- Closes the oil ports of a diffusion pump's sight housing: one on top for filling, one below for draining.
- Port: M22 × 1.5 in a flat face, 20 deep to the cavity. Round its mouth is a seat, 32.4 across and 2.7 deep.
- Seal: an FKM O-ring, 23.4 bore × 3.53 cord. It should come out with the plug and not fall into the oil.
- Vacuum inside, 1 bar outside, hot silicone oil.
- Undone with a common spanner at each oil change.
- The plug must not reach into the cavity.
- Two in each pump, so 300 a year.

The plug must carry its own seal, so below the head there is a neck of 23.8. The ring of 23.4 passes over the M22 thread and then grips the neck with a slight stretch.

A collar, 35 across and 4 thick, covers the seat of 32.4 and lands on the flat face. That metal stop fixes the squeeze at (3.53 − 2.7) / 3.53 = 24%, however hard the spanner is pulled.

The neck is 2.4 long, shorter than the seat is deep. Below it a relief of 19.7, 3 long, lets the thread run out. The thread takes the rest of the 20, ends level with the cavity, and has a 1 mm chamfer to start it.

Stainless 304 bar stands oil and vacuum without plating, but its thread does not stand the housing, which is 304 too: bare, the two can gall and seize when the plug is undone at an oil change. So the finished plug gets 5 µm of silver on its M22 thread. That adds 20 µm to the pitch diameter, and a thread cut to 6g leaves 32 µm for it. The shank is turned, then a 30 mm hexagon is milled on the head. Its corners stay inside the collar.

CAD program (build123d, mm):

```python
"""Plug."""

from build123d import *

UP = (Align.CENTER, Align.CENTER, Align.MIN)
DOWN = (Align.CENTER, Align.CENTER, Align.MAX)
PLUG_D = 22  # M22 x 1.5, cut to 6g, then silvered 0.005 thick against galling
PLUG_L = 20
NECK_D, NECK_L = 23.8, 2.4  # the plug carries its O-ring, a little stretched
COLLAR_D, COLLAR_T, PLUG_AF, PLUG_HEAD = 35, 4, 30, 13
RELIEF_D, RELIEF_L = 19.7, 3


def hexagon(across_flats):
    RegularPolygon(across_flats / 2, 6, major_radius=False)


with BuildPart() as plug:
    with BuildSketch():
        hexagon(PLUG_AF)
    extrude(amount=PLUG_HEAD)
    Cylinder(COLLAR_D / 2, COLLAR_T, align=UP)
    Cylinder(NECK_D / 2, NECK_L, align=DOWN)
    Cylinder(RELIEF_D / 2, PLUG_L / 2, align=DOWN)
    with Locations((0, 0, -PLUG_L)):
        Cylinder(PLUG_D / 2, PLUG_L - NECK_L - RELIEF_L, align=UP)
    chamfer(plug.edges().sort_by(Axis.Z)[0], 1)

result = plug.part
```
